On a grinding machine, dogs on the sliding table throw a lever that reverses its oil drive. One dog needs a latch that the operator can tip up, so that the table runs out past the lever.

- Pivot: a 7.96 mm pin, 5.3 mm long under its head, at the middle of the dog's flat face.
- Stop pin: 6 mm, 15 mm from the pivot on the side away from the lever, standing 5 mm out.
- Lever pin: 8 mm, upright, its axis 14 mm off the dog's face, its top 5.7 mm above the pivot.
- The next dog has a 9 mm pin at its middle. Both dogs are 92 mm long; when they touch, 6.5 mm of stroke must remain.
- On the way back in, the latch must pass the lever pin unaided.
- The lever yields at up to 100 N. If it jams, the table pushes with 1960 N.
- Coolant mist and grinding dust; 30 a year.

The latch must push the lever pin squarely one way and climb over it the other way. I mill it from 42CrMo4 flat bar, bought quenched and tempered, and blacken it.

A 5 mm blade lies along the dog and passes the lever pin with 4.9 mm to spare. Only the nose at its end stands out into the pin's path, to 22 mm from the dog. The nose's face is 73 mm from the pivot: 92 - 4.5 - 8 - 73 leaves the 6.5 mm of stroke. Its back is a ramp of about 42°, on which the lever pin lifts it as the table returns.

A curved slot round the stop pin keeps the nose from dropping and lets it rise 35°, which takes it about 24 mm clear of the lever pin.

In a jam, 1960 N acts some 12 mm off the blade's mid-plane. Beside the 8 mm eye, 19 x 5 mm remain: 1960 x 12 / 79 = about 300 MPa. Normalised C45 this thick yields at about 305 MPa, so a jam could bend a blade made of it. That is why I take 42CrMo4, quenched and tempered: at this thickness it yields at about 650 MPa, twice that stress, and the blade springs back.

The part in OpenSCAD (millimetres):

```openscad
// Dog latch, of 42CrMo4, quenched and tempered, blackened.

$fn = 96;

DOG_L = 92;
DOG_PIN_D = 9;
STRIKER_D = 8;
SHORTEST_STROKE = 6.5;
LATCH_LIFT = 35;
LATCH_STOP_R = 15;
LATCH_NOSE = DOG_L - DOG_PIN_D / 2 - STRIKER_D - SHORTEST_STROKE;

function polar(centre, radius, angle) = centre + radius * [cos(angle), sin(angle)];

function unit(v) = v / norm(v);

function arc(centre, radius, from, to) =
    let (steps = max(1, ceil($fn * abs(to - from) / 360)))
    [for (i = [0 : steps]) polar(centre, radius, from + (to - from) * i / steps)];

// The tangent arc in a corner (u, v, radius) between its two neighbours.
function rounded_corner(before, corner, after) =
    let (
        here = [corner[0], corner[1]],
        r = corner[2],
        back = unit([before[0], before[1]] - here),
        on = unit([after[0], after[1]] - here),
        half = acos(back * on) / 2,
        centre = here + unit(back + on) * r / sin(half),
        first = here + back * r / tan(half) - centre,
        last = here + on * r / tan(half) - centre,
        from = atan2(first[1], first[0]),
        sweep = (atan2(last[1], last[0]) - from + 540) % 360 - 180
    )
    arc(centre, r, from, from + sweep);

// Lines and tangent arcs through the corners.
function rounded_path(corners) =
    let (n = len(corners))
    [for (k = [0 : n - 1])
        each rounded_corner(corners[(k + n - 1) % n], corners[k], corners[(k + 1) % n])];

module prism(outline, span) {
    translate([0, 0, span[0]])
        linear_extrude(height = span[1] - span[0])
            polygon(rounded_path(outline));
}

// A curved slot with round ends, for a stop pin.
module arc_slot(centre, radius, angles, width, span) {
    translate([0, 0, span[0]])
        linear_extrude(height = span[1] - span[0])
            polygon(concat(
                arc(centre, radius + width / 2, angles[0], angles[1]),
                arc(polar(centre, radius, angles[1]), width / 2, angles[1], angles[1] + 180),
                arc(centre, radius - width / 2, angles[1], angles[0]),
                arc(polar(centre, radius, angles[0]), width / 2, angles[0] + 180, angles[0] + 360)
            ));
}

// its nose throws the reversing lever; lifted, it lets the table run out, and its ramp rides back over the lever pin
// The pivot is the origin and z = 0 the dog's face; x points up, and the nose lies toward -y.
module latch() {
    difference() {
        union() {
            prism([[-9, 24, 6], [-9, -LATCH_NOSE, 2], [11, -LATCH_NOSE, 2],
                   [11, -14, 12], [18, 0, 8], [18, 24, 8]], [0.1, 5.1]);
            // the nose starts level with the blade's underside and stands out on the side away from the dog
            prism([[-9, -LATCH_NOSE, 2], [11, -LATCH_NOSE, 2],
                   [11, 30 - LATCH_NOSE, 1], [-9, 8 - LATCH_NOSE, 4]], [0.1, 22]);
        }
        cylinder(d = 8, h = 6);
        arc_slot([0, 0], LATCH_STOP_R, [90 - LATCH_LIFT, 90], 6.2, [0, 6]);
    }
}

latch();
```
